- Half of what carries a finger guard in front of a 40 mm fan. Each piece joins two neighbouring fan screws to the guard's two rings.
- Datum: the fan's axis at the panel's face.
- Screws: 4 mm, at 16 mm from the axis both ways, with heads 6.2 mm across that clamp the piece to the panel.
- Rings: centreline radii 14.3 and 8.2 mm, front faces 3.6 mm off the panel. The piece crosses in front of them and must touch both.
- A folded handle lies over everything more than 14.7 mm above or below the axis, and its back comes within 3.6 mm of the panel.
- Block as little air as possible. Load: clamping and knocks only.
- Two per product, 200,000 a year; visible from the aisle.

Wire blocks little air and needs no stamping die, so the strut is one 1.4 mm steel wire, bent on a machine, resistance welded to the rings and then chrome plated with them.

Each end curls into an eye of 2.8 mm centreline radius. That leaves 4.2 mm for the screw, and the head bears on the wire. From the eye the wire runs toward the fan's axis and climbs 3.6 mm at 65°. The climb lies within 13.2 mm of the axis in height, so it stays inside the folded handle's bar.

At the top, a straight of 9 mm crosses both rings at the height where the wires just touch, as the welds need. A 90° bend of 6 mm radius then turns the wire toward the second screw, which gives the V. The second half repeats the first.

The part in FreeCAD (millimetres):

```python
"""Guard strut."""

from math import acos, cos, degrees, hypot, radians, sin
import FreeCAD as App
import Part
from FreeCAD import Vector

FAN_HOLES = 32
WIRE = 1.4
EYE_R = 2.8
KINK_R = 1.5
RISE, RISE_ANGLE, V_R = 3.6, 65, 6
FAN_CORNERS = [(u * FAN_HOLES / 2, v * FAN_HOLES / 2) for v in (1, -1) for u in (-1, 1)]


def strut_moves():
    """The wire from one eye to the other: feed, turn, angle and radius of each bend."""
    neck, rise = acos(KINK_R / (KINK_R + EYE_R)), radians(RISE_ANGLE)
    ramp = (RISE - 2 * KINK_R * (1 - cos(rise))) / sin(rise)
    level = hypot(*FAN_CORNERS[0]) - (KINK_R + EYE_R) * sin(neck) - 2 * KINK_R * sin(rise) - ramp * cos(rise) - V_R
    return [(0, 0, 270, EYE_R), (0, 180, degrees(neck), KINK_R), (0, -90, RISE_ANGLE, KINK_R), (ramp, 180, RISE_ANGLE, KINK_R), (level, 90, 90, V_R),
            (level, -90, RISE_ANGLE, KINK_R), (ramp, 180, RISE_ANGLE, KINK_R), (0, 90, degrees(neck), KINK_R), (0, 180, 270, EYE_R)]


def strut_start():
    """Start, heading and first bend's side, with the fan's axis at the origin and z away from the panel."""
    a = radians(-45 + strut_moves()[1][2] - 270)
    heading = Vector(cos(a), sin(a), 0)
    toward = Vector(-sin(a), cos(a), 0)
    return Vector(*FAN_CORNERS[0], WIRE / 2) - toward * EYE_R, heading, toward


at, heading, toward = strut_start()
section = Part.Wire([Part.makeCircle(WIRE / 2, at, heading)])

edges = []
for feed, turn, angle, radius in strut_moves():
    if feed:
        end = at + heading * feed
        edges.append(Part.LineSegment(at, end).toShape())
        at = end
    t, a = radians(turn), radians(angle)
    toward = toward * cos(t) + heading.cross(toward) * sin(t)
    middle, end = [at + (heading * sin(b) + toward * (1 - cos(b))) * radius for b in (a / 2, a)]
    edges.append(Part.Arc(at, middle, end).toShape())
    at = end
    heading, toward = heading * cos(a) + toward * sin(a), toward * cos(a) - heading * sin(a)

path = Part.Wire(edges)
result = path.makePipeShell([section], True, False)
Part.show(result)
```
